The tube houses an algae mill and its motor under water. The attendant should see from outside if water gets past a seal. Measure z from its inner end.

Three plugs of 43.7 mm sit in it, each with an O-ring 40 × 2 in a groove of 40.8 mm root: at z = 4, pushed in from the inner end, and at z = 81.5 and 160, both from the outer end. The inner and outer plugs have shoulders of 50 mm, which meet the tube's ends at z = 0 and 172. The outer plug has a collar of 44.8 mm from z = 164. M3 countersunk screws enter the plugs and a liner from above and below at z = 10.5, 21, 74.5 and 166.5.

Weed enters from above between z = 35 and 66, where the liner has a throat 25 mm wide and a cutting plate 29 mm wide draws out upward. A knock of 50 N may hit the end, at z = 176. One a year.

A leak should show, so the tube is clear PETG, 50 mm outside to run flush with the shoulders. Extruded tube isn't round enough for O-rings. I have it bored to 44 mm, which leaves a 3 mm wall and squeezes the 2 mm cords to 1.6, or 20 %.

Two rings enter from the outer end and must pass the screw holes at z = 166.5, whose edges would cut them. From z = 164 the bore is therefore 45 mm. A ring in its groove measures 44.8 mm and slips by. A taper then closes it into the 44 mm bore, and the inner end has a lead-in as well.

The intake is a window 31 × 31 mm from z = 35 to 66, which clears the cutting plate by 1 mm a side. Its corners are rounded to 4 mm, since PETG cracks from sharp ones. This is the weakest section: 50 N × 141 mm = 7 N m, about 3 MPa.

Eight 3.4 mm holes are countersunk, so that the screws' heads lie flush.

The model, in build123d:

```python
"""Mouth tube. Its z runs from the inner end, and its x points down. The stations (TUBE_AT, WINDOW_AT and so on) count from 240 mm before that end."""

from build123d import *

M3_CLEAR = 3.4
MOUTH_D = 50
MOUTH_BORE = 44
MOUTH_PLUG = 43.7
TUBE_AT = 240
TUBE_END = 412
NOSE_SCREWS, LINER_SCREWS, BULKHEAD_SCREWS, CAP_SCREWS, MOUTH_CSK = 250.5, 261, 314.5, 406.5, 6.9
RELIEF_AT, RELIEF_D = 404, 45  # the bore is wider at the cap's screws, so that the O-rings pass their holes unsqueezed
WINDOW_AT, WINDOW_END, WINDOW_W, WINDOW_CORNER = 275, 306, 31, 4  # the intake: nothing that moves lies in it, and weed is picked out by hand


def radial(r, z, angles):
    """Places round the z axis whose own z points outward."""
    return [Rot(0, 0, angle) * Pos(r, 0, z) * Rot(0, 90, 0) for angle in angles]


def half_section(*points):
    """The (r, z) outline of a round piece, to revolve about z."""
    with BuildSketch(Plane.XZ) as section:
        with BuildLine():
            Polyline(*points, close=True)
        make_face()
    return section.sketch


def tube_screws(station, origin, d=MOUTH_PLUG):
    """The pair of radial screws, above and below, that holds a piece in the mouth tube."""
    return radial(d / 2, station - origin, (0, 180))


TUBE_L = TUBE_END - TUBE_AT
TUBE_INSIDE = [(MOUTH_BORE / 2 + 0.6, 0), (MOUTH_BORE / 2, 1.5), (MOUTH_BORE / 2, RELIEF_AT - TUBE_AT - 1.8), (RELIEF_D / 2, RELIEF_AT - TUBE_AT), (RELIEF_D / 2, TUBE_L - 1),
               (RELIEF_D / 2 + 0.4, TUBE_L)]  # bored H8 for the O-rings
TUBE_HOLES = [place for station in (NOSE_SCREWS, LINER_SCREWS, BULKHEAD_SCREWS, CAP_SCREWS) for place in tube_screws(station, TUBE_AT, MOUTH_D)]

section = half_section((MOUTH_D / 2, 0), (MOUTH_D / 2, TUBE_L), *TUBE_INSIDE[::-1])
with BuildPart() as tube:
    revolve(section, Axis.Z)
    with BuildSketch(Plane((0, 0, (WINDOW_AT + WINDOW_END) / 2 - TUBE_AT), x_dir=(0, 0, 1), z_dir=(-1, 0, 0))):
        RectangleRounded(WINDOW_END - WINDOW_AT, WINDOW_W, WINDOW_CORNER)
    extrude(amount=MOUTH_D, mode=Mode.SUBTRACT)
    with Locations(*TUBE_HOLES):
        CounterSinkHole(M3_CLEAR / 2, MOUTH_CSK / 2, 5, 90)

result = tube.part
```
